The wrist ends a robot's upper mast tube and tilts the camera head 90° each way. From the tilt axis: the tube, 45 x 20 mm with 1.5 mm walls, ends 85 mm back, with M3 screws from below at 97 mm, 16.7 mm to each side. The head's lugs stand 23.8 mm to each side, its back wall 13 mm ahead. A servo, 35.5 x 15 x 25.5 mm, drives one lug; its face is 18.9 mm off centre, its axis 7.2 mm from the case's end, and its 2.5 mm lug has two M3 holes 35 mm back, 12 mm apart. The other lug turns on an M4 shoulder screw. Leads up to 4 mm thick pass to the head. With the mast stretched out, a caught head pushes with 25 N, 91 mm ahead. Two are made a year.

Servo, pivot and leads must share a section no larger than the tube's. I mill it from 6061 flat bar at 45 x 20 mm, with a round end of R10 that clears the head's back wall by 3 mm.

The servo's pocket opens downward, so the servo can be changed with the wrist in place, and a 2 mm roof covers it. Its lug screws to a ledge. On the output side a 3 mm cheek has an 11 mm notch, through which the servo drops in with its collar. The opposite cheek is 10 mm thick, to give the M4 pivot screw enough thread.

Between servo and thick cheek a lane about 6 mm wide takes the leads one over the other. Left to run out on the round end, the roof over them would reach 6 mm ahead of the tilt axis in a sharp edge of 37°, and the leads would be bent over it when the head tilts up. Over the lane I therefore end the roof 1 mm ahead of the axis, with its lower edge rounded to R1. This cut is milled from the front, 7 mm wide, so that its side stands 1.1 mm back from the lane, behind the servo's bottom; the servo keeps its roof. A hollow plug, 24 mm long, slides into the tube and holds the two M3 threads.

The part in CadQuery (millimetres):

```python
"""Wrist."""

import cadquery as cq

PITCH = {2: 0.4, 2.5: 0.45, 3: 0.5, 4: 0.7, 5: 0.8, 6: 1.0, 8: 1.25}  # ISO metric coarse
CORE = {2: 1.6, 2.5: 2.05, 3: 2.5, 4: 3.3, 5: 4.2, 6: 5.0, 8: 6.8}  # tap drills
LEAD_IN = 0.5
TUBE_WALL = 1.5
BOND = 0.15
UPPER_L = 375
UPPER_W = 45
UPPER_T = 20
SEAM_X = 290
CORE_W, CORE_T = UPPER_W - 2 * (TUBE_WALL + BOND), UPPER_T - 2 * (TUBE_WALL + BOND)
POCKET_R = 2.6
CORE_TAP = 7.5
MINI_CASE = (35.5, 15, 25.5)
MINI_LUG = (10.2, 2.5, 20)
MINI_HOLES = [(35, -MINI_CASE[2] / 2 + z) for z in (-6, 6)]
TILT_SERVO_Y = 18.9
WRIST_PLUG, WRIST_ROOM, WRIST_FLOOR, WRIST_WAY_FLOOR = 24, (-12.5, 19.5), 8, 6.4
WRIST_LEDGE, WRIST_LANE, WRIST_NOTCH = (-41.5, -31), -6.5, 11
ROOF_END, ROOF_EDGE, ROOF_SIDE = 1, 1, -5.5  # over the leads: the roof's end in x, its edge's radius, and the cut's left side
WRIST_SCREWS = [(SEAM_X - UPPER_L - WRIST_PLUG / 2, y) for y in (-16.7, 16.7)]


def core_depth(m, depth):
    return depth + 2 * PITCH[m]


def tapped(points, z, m, depth):
    """Blind threads with their core holes, upward from z."""
    places = cq.Workplane("XY", origin=(0, 0, z)).pushPoints(points)
    threads = places.circle(m / 2).extrude(depth)
    cores = (
        cq.Workplane("XY", origin=(0, 0, z))
        .pushPoints(points)
        .circle(CORE[m] / 2)
        .extrude(core_depth(m, depth))
    )
    return threads.union(cores)


def round_end(thick, length, width):
    """A link's end: round about the origin, square at x = length."""
    return (
        cq.Workplane("XZ")
        .moveTo(length, -thick / 2)
        .lineTo(0, -thick / 2)
        .threePointArc((thick / 2, 0), (0, thick / 2))
        .lineTo(length, thick / 2)
        .close()
        .extrude(width / 2, both=True)
    )


def plug(x, width, thick, length):
    """A spigot that is bonded or screwed into a tube."""
    return (
        cq.Workplane("YZ", origin=(x, 0, 0))
        .rect(width, thick)
        .extrude(-length)
        .edges("|X")
        .fillet(1)
        .faces("<X")
        .edges()
        .chamfer(LEAD_IN)
    )


TILT_SERVO_SCREWS = [(-x, TILT_SERVO_Y + z) for x, z in MINI_HOLES]
LUG_HALF = MINI_LUG[1] / 2
WRIST_BACK, WRIST_TAP = SEAM_X - UPPER_L, 5
WRIST_POCKETS = [  # from and to in x, left edge and floor: the servo's pocket, its ledge, the cable's way and its lane
    (WRIST_LEDGE[1], UPPER_T, WRIST_ROOM[1], WRIST_FLOOR),
    (WRIST_LEDGE[0], WRIST_LEDGE[1] + 8, WRIST_ROOM[1], LUG_HALF),
    (WRIST_BACK - WRIST_PLUG - 8, WRIST_LEDGE[0], -WRIST_ROOM[0], WRIST_WAY_FLOOR),
    (WRIST_LEDGE[0] - 8, WRIST_LEDGE[1] + 8, WRIST_LANE, WRIST_WAY_FLOOR),
]


def make_wrist():
    y0, y1 = WRIST_ROOM
    wrist = round_end(UPPER_T, WRIST_BACK, UPPER_W).union(plug(WRIST_BACK, CORE_W, CORE_T, WRIST_PLUG))

    for x0, x1, top, floor in WRIST_POCKETS:
        pocket = (
            cq.Workplane("XY", origin=((x0 + x1) / 2, (y0 + top) / 2, floor))
            .rect(x1 - x0, top - y0)
            .extrude(-UPPER_T)
            .edges("|Z")
            .fillet(POCKET_R)
        )
        wrist = wrist.cut(pocket)

    # the roof's end over the leads, milled from the front
    roof_cut = (
        cq.Workplane("XZ", origin=(0, y0, 0))
        .moveTo(ROOF_END - ROOF_EDGE, WRIST_FLOOR)
        .lineTo(ROOF_END - ROOF_EDGE, 0)
        .lineTo(UPPER_T, 0)
        .lineTo(UPPER_T, UPPER_T)
        .lineTo(ROOF_END, UPPER_T)
        .lineTo(ROOF_END, WRIST_FLOOR + ROOF_EDGE)
        .tangentArcPoint((ROOF_END - ROOF_EDGE, WRIST_FLOOR), relative=False)
        .close()
        .extrude(y0 - ROOF_SIDE)
    )
    # for the servo's output
    notch = (
        cq.Workplane("XZ", origin=(0, y1, 0))
        .center(0, -UPPER_T / 2)
        .slot2D(UPPER_T + WRIST_NOTCH, WRIST_NOTCH, 90)
        .extrude(y1 - UPPER_W / 2)
    )
    pivot = cq.Workplane("XZ", origin=(0, -UPPER_W / 2, 0)).circle(4 / 2).extrude(-(UPPER_W / 2 + y0))

    return (
        wrist.cut(roof_cut)
        .cut(notch)
        .cut(pivot)
        .cut(tapped(TILT_SERVO_SCREWS, LUG_HALF, 3, WRIST_TAP))
        .cut(tapped(WRIST_SCREWS, -CORE_T / 2, 3, CORE_TAP))
    )


result = make_wrist()
```
